- One of two equal end plates that hold three rollers in a peristaltic pump's rotor; 4,000 a year.
- Shaft: 13.04 mm seat, 3 mm long, beside a 14.5 mm shoulder. The plate must stay on it by itself.
- Roller pins: 5 mm ground dowels, three at 120° on a 15.7 mm radius, held at both ends. Their radius sets how far the tube is squeezed.
- Rollers: 16 mm across.
- Housing recess round the plate: 24.9 mm radius at the narrowest.
- A thrust washer, 20 mm across, lies on the outer face.
- Load per roller, shared by two plates: 100 N inward and 28 N sideways. Torque 0.64 N m, also shared.
- Water if a tube bursts; up to 600 rpm.

The pins' radius sets the squeeze, so the holes matter more than the outline. The disc is laser cut from 3 mm stainless 304, and all four holes are then reamed in one jig.

The bore is 13.00 mm on a 13.04 mm seat, and the pin holes are 4.97 mm for 5 mm dowels. Both are press fits, so the rotor needs no screws or clips. Each plate passes 320 / 6.5 = 49 N by friction at the shaft.

At 48 mm across, the plate just covers the rollers, which reach 15.7 + 8 = 23.7 mm, and it clears the recess by 0.9 mm. That leaves 5.8 mm of metal outside each pin and 6.7 mm between pin and bore.

One roller loads a plate with half of √(100² + 28²), or 52 N. On the pin hole that is 52 / (5 × 3) = 3.5 MPa.

The part in OpenSCAD (millimetres):

```openscad
// Rotor plate.

$fn = 96;

RACE_R = 27.5;
ROLLER_GAP = 3.8;
PLATE_BORE = 13;
PLATE_D = 48;
PLATE_T = 3;
ROLLER_D = 16;
ROLLERS = 3;
ROLLER_R = RACE_R - ROLLER_GAP - ROLLER_D / 2;
PIN_HOLE = 4.97;

linear_extrude(PLATE_T)
    difference() {
        circle(d = PLATE_D);
        circle(d = PLATE_BORE);
        for (i = [0 : ROLLERS - 1])
            rotate(i * 360 / ROLLERS)
                translate([ROLLER_R, 0])
                    circle(d = PIN_HOLE);
    }
```
